The lid closes a robot's computer compartment, carries the deck above and cools the computer. 250 a year. Datum: robot centre, on the compartment's rim, x forward.

- Rim: a 3 mm wide gasket lies just inside a 443 × 259 mm outline, corners 12. M4 inserts at (±200, ±107), (±76, ±107) and (±200, 0).
- Four deck brackets at (±109, ±94), each turned 40 degrees to point at the centre. Their M4 screws come from below: two at ±27.5 along the bracket and 14 toward the x axis, one in its middle, 14 away from it. Each bracket brings about 130 N.
- 19 mm cable ports at (±122, ±80) and (−28, 0).
- A vent at the centre: a 0.5 mm membrane under a 1 mm disc, 115 mm across, flush with the top.
- A 90 × 90 mm thermal pad presses up at x = 114, bringing 40 W.

Rainproof, and opened often. The lid and bracket screws all lie inside the gasket, so both kinds are sealing screws, with an O-ring under the head.

Carrying load and shedding 40 W both point to metal. I use 3 mm 5052 sheet, laser-cut, so the port layout can change without a tool. The area over the thermal pad stays whole, and the heat spreads sideways from there. Brushing and clear anodising let the surface radiate.

The outline is 443 × 259 mm with 12 mm corners, right out to the gasket's edge. Ten countersunk holes take the lid screws flush; twelve plain 4.5 mm holes take the bracket screws.

For the vent, a recess 115.4 mm across is milled 1.5 mm deep, exactly membrane plus disc. That leaves 1.5 mm of metal beneath. Two openings are cut through it within a 99 mm circle, so the membrane has an 8 mm ledge to bond to. A 34 mm bar stays between them. It supports the membrane, ties the lid together across its middle and gives the centre port 7.5 mm of metal on each side.

The model, in CadQuery:

```python
"""Lid."""

import math
import cadquery as cq

SIDES = (1, -1)  # left, right
CLEAR = {3: 3.4, 4: 4.5, 8: 9, 10: 11}  # clearance holes
SINK = {3: 6.8, 4: 9}  # countersinks for ISO 10642


def four(dx, dy, x=0, y=0):
    return [(x + sx * dx, y + sy * dy) for sx in (-1, 1) for sy in SIDES]


LID_L = 443
LID_W = 259
LID_CORNER = 12
SHEET = 3
LID_SCREWS = [*four(200, 107), *four(76, 107), (200, 0), (-200, 0)]
GLAND_PORTS, PORT_D = four(122, 80), 19
CENTRE_PORT = (-28, 0)
VENT_D = 115
VENT_T = 1
MEMBRANE_T = 0.5
VENT_RECESS_D = VENT_D + 0.4
VENT_BAR = 34
BRACKET_AT = four(109, 94)
BRACKET_ANGLE = 40
TAB_HOLE = 14
TAB_PITCH = 27.5


def bracket_place(x, y):
    """A bracket points at the centre; its two outer tabs, on its +y side, face the robot's middle line."""
    angle = math.copysign(BRACKET_ANGLE, x * y) + (180 if y > 0 else 0)
    return cq.Location((x, y, 0), (0, 0, 1), angle)


TAB_HOLES = [(-TAB_PITCH, TAB_HOLE), (0, -TAB_HOLE), (TAB_PITCH, TAB_HOLE)]
BRACKET_SCREWS = [
    (bracket_place(*at) * cq.Location((x, y, 0))).toTuple()[0][:2] for at in BRACKET_AT for x, y in TAB_HOLES
]

# two openings under the vent disc
vents = (
    cq.Workplane("XY")
    .circle(VENT_D / 2 - 8)
    .extrude(SHEET)
    .cut(cq.Workplane("XY").rect(VENT_D, VENT_BAR).extrude(SHEET))
    .edges("|Z")
    .fillet(4)
)

lid = (
    cq.Workplane("XY")
    .rect(LID_L, LID_W)
    .extrude(SHEET)
    .edges("|Z")
    .fillet(LID_CORNER)
    .cut(vents)
    .faces(">Z")
    .workplane(origin=(0, 0, SHEET))
    .pushPoints([*GLAND_PORTS, CENTRE_PORT])
    .hole(PORT_D)
    .pushPoints(BRACKET_SCREWS)
    .hole(CLEAR[4])
    .pushPoints([(0, 0)])
    .hole(VENT_RECESS_D, VENT_T + MEMBRANE_T)
    .pushPoints(LID_SCREWS)
    .cskHole(CLEAR[4], SINK[4], 90)
)

result = lid
```
